This part carries one powered leg of a walking trainer and sets the hip width by hand; two a machine, 40 a year. Measure sideways from the machine's centre line, and forward from the web of the pelvis beam.

The beam has a channel 60.6 mm high and 14.5 deep that ends 148 mm out. Two M8 clamp screws come through its web at 102 and 135 mm, on mid-height. They thread into a nut bar, 20 mm high and 8 thick, which they draw against this part's front; it ends 145 mm out. The hip arm's inner face stands 197 mm out. It must move 5 mm inward and 65 outward from there, and the screws should end that travel. The arm is held by four M6 screws, 62 and 87 mm forward, and two 6 mm dowels 12 mm deep, 74.5 forward, all ±18 mm from mid-height.

The hip's torque peaks at 137 N·m and reverses at every step. The opposite leg has the same part, so stay 5 mm off the centre line.

One flat bar can do both jobs: lie in the channel, and turn forward to meet the arm. It is 60 × 14 mm 6061, bent soft to an inner radius of 28 mm, twice its thickness, and then solution-treated and aged. At the narrowest setting the bend starts 150 mm out, just clear of the beam's end.

A milled slot, 8.5 mm wide with 102.5 mm between its end centres, gives the 70 mm of travel and stops on the clamp screws.

The reversing torque would work screws loose in their clearance, so the dowels carry it: 137 N·m over 36 mm is 3.8 kN each, or about 53 MPa on the hole's wall over the 12 mm that a dowel enters. Their holes are reamed to 5.98 mm for a press fit, and the M6 threads go right through. Hard anodising with PTFE on top lets the slide move by hand once the screws are slack. The dowel holes and threads are plugged for it, as a layer of 0.05 mm would close a hole by as much and spoil the press fit.

The model, in OpenSCAD:

```openscad
// Hip slide. Flat bar with one bend; the origin is the corner of its centre line, as drawn 190 mm out and 7 forward of the web.
// X points outward and Y to the rear. In the constants, the web's front face lies at y = -468.

$fn = 96;
eps = 0.01;

HIP_Y = -610;
BAR_X = 197;
BAR_T = 14;
ARM_H = 60;
ARM_SCREWS = [for (x = [-55, -80], y = [-18, 18]) [x, y]];
ARM_DOWELS = [[-67.5, -18], [-67.5, 18]];  // they carry the hip's reversing torque
SLIDE_Y = -475;
SLIDE_R = 35;
SLIDE_END = 16;
SLIDE_TIP = -565;
WIDTH_RANGE = [-5, 65];
CLAMP_XS = [102, 135];
TIGHT_6 = 5.98;

SLIDE_X = BAR_X - BAR_T / 2;

slot = [CLAMP_XS[0] - WIDTH_RANGE[1] + 0.25 - SLIDE_X,
        CLAMP_XS[1] - WIDTH_RANGE[0] - 0.25 - SLIDE_X];

// Points of the bend at radius r, from angle a to angle b.
function bend(r, a, b, n = $fn / 4) =
    [for (i = [0:n]) let (t = a + (b - a) * i / n)
        [-SLIDE_R + r * cos(t), -SLIDE_R + r * sin(t)]];

// The section of the bent bar.
module band() {
    polygon(concat(
        [[SLIDE_END - SLIDE_X, -BAR_T / 2]],
        bend(SLIDE_R - BAR_T / 2, 90, 0),
        [[-BAR_T / 2, SLIDE_TIP - SLIDE_Y], [BAR_T / 2, SLIDE_TIP - SLIDE_Y]],
        bend(SLIDE_R + BAR_T / 2, 0, 90),
        [[SLIDE_END - SLIDE_X, BAR_T / 2]]
    ));
}

// Holes through the arm's seat, from their mouths on its outer face.
module holes(places, d) {
    for (p = places)
        translate([BAR_T / 2 + eps, HIP_Y - p[0] - SLIDE_Y, p[1]])
            rotate([0, -90, 0])
                cylinder(d = d, h = BAR_T + 2 * eps);
}

difference() {
    linear_extrude(ARM_H, center = true)
        band();

    rotate([90, 0, 0])
        linear_extrude(2 * BAR_T, center = true)
            hull()
                for (x = slot)
                    translate([x, 0])
                        circle(d = 8.5);

    holes(ARM_SCREWS, 6);
    holes(ARM_DOWELS, TIGHT_6);
}
```
